- Housing of an electric rotary table; 1,500 a year. Datum: table axis at the mounting face, z up, mm.
- Bed: Ø22 spigot, 2 high; M6 screws from above or M8 from below at x ±39; 4 mm dowel at radius 45, 35°.
- Spindle: bearing Ø37 × 9 from z 3.5, on a shim 0.5 thick plus 0.04 for preload; Ø35 wheel above. A retainer with a Ø50 spigot 2.4 long seats at z 42.6, flange Ø65, four M4 on Ø57.
- Worm along x at y 22.06 ±0.025, z 21.5: bearings Ø19 at x −36 to −30 and Ø16 at 25 to 30, held by M22 × 1 and M18 × 1 rings.
- Motor, 35 square × 50, parallel at y −44.87, face at x −35.5, on a sliding plate 35 wide. Belt at x −49.5, pulley flanges Ø22.
- M5 sensor at z 33, −30°, bracket seat at radius 33.
- Flat covers close both ends.
- Top face: 6 mm dowel, 6 deep, at x −42.5, y 20.5; two home marks at 137°, radii 36 and 40.5.
- Table load: 390 N down or 230 N sideways at z 65.

The motor needs a long tunnel and the worm runs parallel to it, so the body is a 6063-T6 extrusion along x, sawn to 104.5 mm, milled and anodised. The tunnel is the section's only void, with two bosses in its corners for cover screws.

The spindle's bores are cut from the top, which keeps them in line: 37 mm for the bearing, a 42 mm chamber round the wheel and 50 mm for the retainer. A 3 mm floor carries the bearing, with the bed under it. Between chamber and tunnel 4.5 mm of wall remains.

The worm bore steps from 19 to 16 mm, and that shoulder locates the larger bearing. The belt pocket is 25 mm wide, leaving 1.5 mm round the flange. The motor plate's pocket is 35.3 mm wide and guides it.

The mounting holes are 6.8 mm, which clears an M6 screw and is also the tapping drill for M8. At the end away from the belt, the counterbore leaves only 1.5 mm to the end face.

CAD program (build123d, mm):

```python
"""Body."""

from math import asin, cos, degrees, pi, radians, sin, sqrt
from build123d import *

BELT_END, CABLE_END, FRONT, BACK, HEIGHT, CORNER = -58.5, 46, -71.5, 36.5, 43, 4
AXIS_Z = HEIGHT / 2
LINES_Y, LINE_W, LINE_DEPTH = (16, -16, -25), 0.8, 0.3
MOUNTS, MOUNT_D, MOUNT_CBORE, MOUNT_CBORE_DEPTH = [(-39, 0), (39, 0)], 6.8, 11, 6.5  # for ISO 4762 M6
MOUNT_THREAD, MOUNT_THREAD_DEPTH, REGISTER_D = 8, 16, 22  # M8 and an H8 register from below
BASE_SLOT_ANGLE, BASE_SLOT_R = 35, 45  # a slot for the bed's 4 mm dowel sets the body's angle about the register
LOCATOR_AT, LOCATOR_D, LOCATOR_DEPTH = (-42.5, 20.5), 6, 6  # for an ISO 2338 dowel
MARK_ANGLE = 137
MARK_RADII = (36, 40.5)
MARK_D = 2
WALL, TUNNEL_BACK, TUNNEL_CORNER, SCREW_BOSS = 3, -25.5, 3, 8  # motor tunnel
CHAMBER_D, CHAMBER_Z, FLOOR = 42, 13, 3  # wheel chamber
BELT_FLOOR, BELT_ROOM = -44.5, 25  # belt pocket; the belt passes between its wall and a flange
MOTOR_FACE, POCKET_BACK, POCKET_H, POCKET_CORNER = -35.5, -8.5, 35.3, 5.5  # the pocket guides the motor plate
EDGE = 0.3
LEAD_IN = 0.5
BELT_PLATE_SCREWS = [(FRONT + CORNER, CORNER), (BACK - CORNER, HEIGHT - CORNER)]
CABLE_PLATE_SCREWS = [(y, HEIGHT - z) for y, z in BELT_PLATE_SCREWS]
LOWER = (20, 37, 9)
LOCKED = (8, 19, 6)
TAIL = (8, 16, 5)
SLOT_L = 6
SLOT_W = 4
SLOT_DEPTH = 4.5
COLLAR_D = 34
DOWEL_D = 2
RING_CIRCLE = 57
RING_SCREWS = 4
RING_ANGLE = 45
SPOT_FACE_D = 65.4
SPOT_FACE_Z = 42.6
SPIGOT_BORE = 50
SPIGOT_FLOOR = 39.8
MODULE = 1
TEETH = 32
WORM_PITCH_D = 12
LEAD_ANGLE = degrees(asin(MODULE / WORM_PITCH_D))  # under 5: at rest the table holds without current, under vibration with it
LEAD = pi * MODULE / cos(radians(LEAD_ANGLE))
WHEEL_PITCH_D = TEETH * LEAD / pi
WORM_Y = (WHEEL_PITCH_D + WORM_PITCH_D) / 2
LOCKED_AT = 30
CAP_THREAD = 22
ADJUSTER_THREAD = 18
CAP_PITCH = 1
BELT_PITCH = 2
BELT_L = 184
CORD = 0.254
MOTOR_TEETH, WORM_TEETH = 20, 30
MOTOR_PULLEY_D, WORM_PULLEY_D = (n * BELT_PITCH / pi - 2 * CORD for n in (MOTOR_TEETH, WORM_TEETH))
SPANS = BELT_L - BELT_PITCH * (MOTOR_TEETH + WORM_TEETH) / 2
CENTRES = (SPANS + sqrt(SPANS**2 - 2 * (WORM_PULLEY_D - MOTOR_PULLEY_D) ** 2)) / 4
MOTOR_Y = WORM_Y - CENTRES
TENSION_Y = 26
TENSION_PITCH = 22
TENSION_SCREWS = [(MOTOR_Y + TENSION_Y, AXIS_Z + side * TENSION_PITCH / 2) for side in (-1, 1)]
SENSOR_ANGLE = -30
SENSOR_Z = 33
SENSOR_GAP = 0.7
SENSOR_HOLE = 5.2
SENSOR_SEAT = 33
SENSOR_ROOM = 12
BRACKET_PITCH = 9
SENSOR_FACE = COLLAR_D / 2 + SENSOR_GAP
PLATE_TAP = 7.5
TENSION_TAP = 8
BRACKET_TAP = 8.5
RING_TAP = 7.5
CAP_TAP = 7
ADJUSTER_TAP = 8
PILOTS = {DOWEL_D: (1.85, 0.6), 3: (2.5, 1.5), 4: (3.3, 2), LOCATOR_D: (5.8, 0.6)}
UP, DOWN = (Align.CENTER, Align.CENTER, Align.MIN), (Align.CENTER, Align.CENTER, Align.MAX)


def polar(r, angle):
    return r * cos(radians(angle)), r * sin(radians(angle))


def circle_of(d, count, start=0):
    return [polar(d / 2, start + i * 360 / count) for i in range(count)]


def section(corners):
    with BuildSketch(Plane.XZ) as half:
        Polygon(*[(d / 2, z) for d, z, _ in corners], align=None)
        for d, z, edge in corners:
            if edge:
                chamfer(half.vertices().sort_by_distance((d / 2, z, 0))[0], edge)
    return half.sketch


def blind(d, depth):
    """A tapped or reamed hole down from z = 0, with the drill's run-out under it."""
    core, run_out = PILOTS[d]
    with BuildPart() as hole:
        revolve(section([(0, 0, 0), (0, -depth - run_out - 0.3 * core, 0), (core, -depth - run_out, 0), (core, -depth, 0),
                         (d, -depth, 0), (d, 0, 0)]), Axis.Z)
    return hole.part


def dimple(d):
    with BuildPart() as cone:
        Cone(0, d / 2, d / 2, align=DOWN)
    return cone.part


def radial_slot(r, angle, length=SLOT_L, width=SLOT_W):
    with BuildSketch() as slot:
        with PolarLocations(r, 1, angle):
            SlotOverall(length, width)
    return slot.sketch


def outline():
    with BuildSketch() as face:
        with Locations(((FRONT + BACK) / 2, AXIS_Z)):
            RectangleRounded(BACK - FRONT, HEIGHT, CORNER)
    return face.sketch


def extrusion():
    """The body's section: motor tunnel with two screw bosses, and three fine lines along the top."""
    with BuildSketch() as tunnel:
        with Locations(((FRONT + WALL + TUNNEL_BACK) / 2, AXIS_Z)):
            Rectangle(TUNNEL_BACK - FRONT - WALL, HEIGHT - 2 * WALL)
        fillet(tunnel.vertices().group_by(Axis.X)[-1], TUNNEL_CORNER)
        with Locations((FRONT, 0), (FRONT, HEIGHT)):
            RectangleRounded(2 * SCREW_BOSS, 2 * SCREW_BOSS, WALL, mode=Mode.SUBTRACT)
        roots = [(FRONT + y, z) for y, inset in ((WALL, SCREW_BOSS), (SCREW_BOSS, WALL)) for z in (inset, HEIGHT - inset)]
        fillet([tunnel.vertices().sort_by_distance(root)[0] for root in roots], 1)
    with BuildSketch() as profile:
        add(outline())
        add(tunnel.sketch, mode=Mode.SUBTRACT)
        with Locations([(y, HEIGHT) for y in LINES_Y]):
            Polygon((-LINE_W / 2, 0), (0, -LINE_DEPTH), (LINE_W / 2, 0), align=None, mode=Mode.SUBTRACT)
    return profile.sketch


def across(x, y, z, way=-1):
    """A place whose z axis runs along the body: out of the belt end, or with way = 1 out of the cable end."""
    return Pos(x, y, z) * Rot(0, 90 * way, 0)


def radial(r, angle, z):
    """A place whose z axis points away from the z axis."""
    return Rot(0, 0, angle) * across(r, 0, z, 1)


SENSOR = radial(SENSOR_SEAT, SENSOR_ANGLE, SENSOR_Z)

with BuildPart() as body:
    extrude(Plane.YZ.offset(BELT_END) * extrusion(), CABLE_END - BELT_END, dir=(1, 0, 0))
    # Register, lower bearing's seat, wheel chamber and the retainer's seat, on the table's axis
    revolve(section([
        (0, 0, 0), (REGISTER_D, 0, 0), (REGISTER_D, FLOOR, 0), (LOWER[1], FLOOR, 0), (LOWER[1], CHAMBER_Z, LEAD_IN),
        (CHAMBER_D, CHAMBER_Z, 0), (CHAMBER_D, SPIGOT_FLOOR, 0), (SPIGOT_BORE, SPIGOT_FLOOR, 0), (SPIGOT_BORE, SPOT_FACE_Z, LEAD_IN),
        (SPOT_FACE_D, SPOT_FACE_Z, 0), (SPOT_FACE_D, HEIGHT, 0), (0, HEIGHT, 0)]), Axis.Z, mode=Mode.SUBTRACT)
    extrude(radial_slot(BASE_SLOT_R, BASE_SLOT_ANGLE), SLOT_DEPTH, mode=Mode.SUBTRACT)
    # Pockets for belt and motor plate
    with BuildSketch(Plane.YZ.offset(BELT_FLOOR)):
        with Locations(((WORM_Y + MOTOR_Y) / 2, AXIS_Z)):
            SlotCenterToCenter(CENTRES, BELT_ROOM)
    extrude(amount=BELT_END - BELT_FLOOR, mode=Mode.SUBTRACT)
    with BuildSketch(Plane.YZ.offset(MOTOR_FACE)):
        with Locations(((POCKET_BACK + MOTOR_Y) / 2, AXIS_Z)):
            RectangleRounded(POCKET_BACK - MOTOR_Y, POCKET_H, POCKET_CORNER)
    extrude(amount=BELT_END - MOTOR_FACE, mode=Mode.SUBTRACT)
    # Worm bore: both bearing seats in line with their lead-ins, and threads for cap and adjuster
    with Locations(across(BELT_FLOOR, WORM_Y, AXIS_Z)):
        Hole(TAIL[1] / 2, CABLE_END - BELT_FLOOR)
        Hole(LOCKED[1] / 2, -LOCKED_AT - BELT_FLOOR)
        Hole((CAP_THREAD - CAP_PITCH) / 2, CAP_TAP + 2 * CAP_PITCH)
        Hole(CAP_THREAD / 2, CAP_TAP)
        add(Pos(0, 0, -CAP_TAP - 2 * CAP_PITCH) * dimple(LOCKED[1] + 2 * LEAD_IN), mode=Mode.SUBTRACT)
    with Locations(across(CABLE_END, WORM_Y, AXIS_Z, 1)):
        Hole((ADJUSTER_THREAD - CAP_PITCH) / 2, ADJUSTER_TAP + 2 * CAP_PITCH)
        Hole(ADJUSTER_THREAD / 2, ADJUSTER_TAP)
        add(Pos(0, 0, -ADJUSTER_TAP - 2 * CAP_PITCH) * dimple(TAIL[1] + 2 * EDGE), mode=Mode.SUBTRACT)
    # Threads for the end plates, the motor plate and the retainer
    with Locations([across(BELT_END, *at) for at in BELT_PLATE_SCREWS] + [across(CABLE_END, *at, 1) for at in CABLE_PLATE_SCREWS]):
        add(blind(3, PLATE_TAP), mode=Mode.SUBTRACT)
    with Locations([across(MOTOR_FACE, *at) for at in TENSION_SCREWS]):
        add(blind(3, TENSION_TAP), mode=Mode.SUBTRACT)
    with Locations((0, 0, SPOT_FACE_Z)), Locations(circle_of(RING_CIRCLE, RING_SCREWS, RING_ANGLE)):
        add(blind(4, RING_TAP), mode=Mode.SUBTRACT)
    # Mounting holes, locating hole and home marks
    with Locations((0, 0, HEIGHT)):
        with Locations(MOUNTS):
            CounterBoreHole(MOUNT_D / 2, MOUNT_CBORE / 2, MOUNT_CBORE_DEPTH)
        with Locations(LOCATOR_AT):
            add(blind(LOCATOR_D, LOCATOR_DEPTH), mode=Mode.SUBTRACT)
            add(dimple(LOCATOR_D + 2 * EDGE), mode=Mode.SUBTRACT)
        with Locations([polar(r, MARK_ANGLE) for r in MARK_RADII]):
            add(dimple(MARK_D), mode=Mode.SUBTRACT)
    with Locations(MOUNTS):
        Cylinder(MOUNT_THREAD / 2, MOUNT_THREAD_DEPTH, align=UP, mode=Mode.SUBTRACT)
    # Sensor port, reached from the tunnel's mouth
    with BuildSketch(Plane(SENSOR)), Locations((BRACKET_PITCH / 2, 0)):
        SlotCenterToCenter(BRACKET_PITCH, SENSOR_ROOM)
    extrude(amount=SENSOR_SEAT, mode=Mode.SUBTRACT)
    with Locations(SENSOR):
        Cylinder(SENSOR_HOLE / 2, SENSOR_SEAT - SENSOR_FACE, align=DOWN, mode=Mode.SUBTRACT)
        add(Pos(BRACKET_PITCH, 0) * blind(3, BRACKET_TAP), mode=Mode.SUBTRACT)

result = body.part
```
